An outdoor robot has fifteen accessory places that are mostly unused, and each needs a cover that keeps out grit and splashes. Students must be able to push it in and pull it out by hand, many times.

Take the bore's axis and the sheet's outer face as datum. The place is a 14 mm bore through 6 mm plastic sheet, with 4 mm holes on 16 and 32 mm squares round it. At some places, flush M3 screw heads lie 14 mm either side of the axis. Behind some lies a metal plate, 4 mm thick, with a 16 mm bore and M4 threads in line with the 4 mm holes. Keep the cover low, because feet and cables pass over it. We need 4,500 a year.

Hand removal over a fixed 6 mm sheet calls for a soft snap, so this is moulded in TPE. At 4,500 a year, a small mould pays.

The outermost holes span 36 mm, so a 40 mm square covers them with 2 mm to spare, and hides the flush screw heads too. It stands 2.6 mm high with bevelled edges, so that things slide over it.

A hollow plug, 13.9 mm across with a 1.4 mm wall, enters the bore. Its bead swells to 14.8 mm just behind the sheet, which holds the cover and still passes the 16 mm bore of the metal plate. The wall gives as the bead goes through, both in the sheet and when it is stripped from the mould.

Four pins of 3.7 mm enter the outer holes and keep the cover square. They are 4 mm long, so they stop short of the threads behind. They are hollow, which keeps the sections thin.

CAD program (CadQuery, mm):

```python
"""Port shield. It lies on z = 0; the plug snaps behind the port's bore, and four pins keep it square."""

import cadquery as cq

SHEET = 6
PORT_BORE = 14
PORT_OUTER = 32
SHIELD, SHIELD_R, SHIELD_H = 40, 3.5, 2.6
SHIELD_SKIRT, SHIELD_BEVEL = 1.3, 58
SHIELD_PANEL, SHIELD_SINK = 34.4, 0.7
PLUG_D, PLUG_L, PLUG_WALL, PLUG_BEAD = 13.9, 8, 1.4, 0.4  # the plug behind a shield
SHIELD_PIN_D, SHIELD_PIN_BORE, SHIELD_PIN_L = 3.7, 1.8, 4


def rounded_square(size, radius):
    return cq.Sketch().rect(size, size).vertices().fillet(radius)


plug, pin, bore = PLUG_D / 2, SHIELD_PIN_D / 2, SHIELD_PIN_BORE / 2

shield = (
    cq.Workplane("XY")
    .placeSketch(rounded_square(SHIELD, SHIELD_R))
    .extrude(SHIELD_SKIRT, taper=1)
    .faces(">Z")
    .wires()
    .toPending()
    .extrude(SHIELD_H - SHIELD_SKIRT, taper=SHIELD_BEVEL)
)
shield = (
    shield.faces(">Z")
    .workplane(origin=(0, 0, SHIELD_H))
    .placeSketch(rounded_square(SHIELD_PANEL, 0.8))
    .cutBlind(-SHIELD_SINK, taper=10)
)

plug_ring = (
    cq.Workplane("XZ")
    .polyline([
        (plug, 0),
        (plug - 0.06, -SHEET),
        (PORT_BORE / 2 + PLUG_BEAD, -SHEET - PLUG_BEAD / 2),
        (plug - PLUG_BEAD, -PLUG_L),
        (plug - PLUG_WALL + 0.15, -PLUG_L),
        (plug - PLUG_WALL, 0),
    ])
    .close()
    .revolve(360, (0, 0), (0, 1))
)

hollow_pin = (
    cq.Workplane("XZ")
    .polyline([(bore, 0), (pin, 0), (pin - 0.15, -SHIELD_PIN_L), (bore + 0.1, -SHIELD_PIN_L)])
    .close()
    .revolve(360, (0, 0), (0, 1))
)
pins = cq.Workplane("XY").rarray(PORT_OUTER, PORT_OUTER, 2, 2).eachpoint(hollow_pin.val())

result = shield.union(plug_ring).union(pins)
```
